- Journal for the end of a levelling rod, on the thin tip of a swinging aluminium lever.
- Tip: 7 mm thick, flat, with an M8 thread. There is no depth for a recess.
- Rod end: 10 mm wide, with a dry PTFE-lined bush of 12 mm bore. Its middle plane is 6.1 mm from the tip's face, and it must not rub on the tip.
- An M8 bolt with a 16 mm washer closes the outer end. The short thread allows only 16 N m.
- Rod force up to 2.3 kN, across the journal; the rod swings about 80° back and forth.
- No grease, dusty air; 80 a year.

A dry bush lasts only on a hard, smooth journal, so the sleeve is turned from stainless 420, hardened and ground to 11.97 mm. The bush then carries 2300 / (12 x 10) = 19 MPa.

The running length is 10.2 mm, which leaves the rod end 0.2 of side play. A collar 1 mm thick keeps it off the tip and puts it in its plane.

That collar is also the foot, 16 mm across. The rod acts 6.1 mm above the tip and tilts the sleeve with 14 N m. At 16 N m the bolt pulls with about 10 kN, and on this foot that keeps the joint shut to roughly 25 N m.

Sideways the bolt alone is not enough: at a friction of 0.15 its 10 kN hold 1.5 kN of the rod's 2.3, and the sleeve could slide by the 0.1 mm that its bore leaves round the bolt. So the foot is also bonded to the tip, with a thin coat of toughened epoxy on degreased faces, and bolted down before this cures. On 133 mm² at a cautious 10 MPa that adds 1.3 kN, 2.8 in all. What squeezes out is wiped off before it can reach the bush, and a worn sleeve has to be warmed to come off.

The bore is 8.2 mm for the M8 bolt. A small rounded undercut at the collar gives the grinding wheel room and avoids a sharp corner in the quench.

The part in CadQuery (millimetres):

```python
"""Short sleeve."""

import math

import cadquery as cq

SPOT_DEPTH = 2
PIVOT_W = 86  # width of the part that holds the rod's other end
CHEEK_Y = 48
CHEEK_TIP_T = 7
BUSH_BORE = 12
SLEEVE_RUN, SLEEVE_BORE, RUN_PLAY = 10.2, 8.2, 0.03  # f7, for a wrapped bush to ISO 3547
UNDERCUT_R, UNDERCUT_DEPTH = 0.5, 0.3  # at a sleeve's shoulder, for the quench and the grinding wheel
UNDERCUT_D = BUSH_BORE - RUN_PLAY - 2 * UNDERCUT_DEPTH
TIP_FOOT_D = 16  # stands flat on the tip, and is bonded to it with epoxy against the rod's side force
LONG_COLLAR = 15
LOWER_ROD_Y = PIVOT_W / 2 - SPOT_DEPTH + LONG_COLLAR + SLEEVE_RUN / 2
SHORT_COLLAR = LOWER_ROD_Y - SLEEVE_RUN / 2 - CHEEK_Y - CHEEK_TIP_T


def sleeve_profile(collar, foot):
    """Hardened and ground. The bolt clamps it on its foot, which takes the rod's moment; the rod's bush runs on it, between collar and washer."""
    run, r, end, c = (BUSH_BORE - RUN_PLAY) / 2, foot / 2, collar + SLEEVE_RUN, 0.3
    middle = UNDERCUT_D / 2 + UNDERCUT_R
    undercut_top = collar + UNDERCUT_R + math.sqrt(UNDERCUT_R**2 - (middle - run) ** 2)
    return (
        cq.Workplane("XZ")
        .moveTo(SLEEVE_BORE / 2, 0)
        .lineTo(r - c, 0)
        .lineTo(r, c)
        .lineTo(r, collar)
        .lineTo(middle, collar)
        .threePointArc((UNDERCUT_D / 2, collar + UNDERCUT_R), (run, undercut_top))
        .lineTo(run, end - c)
        .lineTo(run - c, end)
        .lineTo(SLEEVE_BORE / 2, end)
        .close()
    )


collar = SHORT_COLLAR
foot = TIP_FOOT_D

result = sleeve_profile(collar, foot).revolve(360, (0, 0), (0, 1))
```
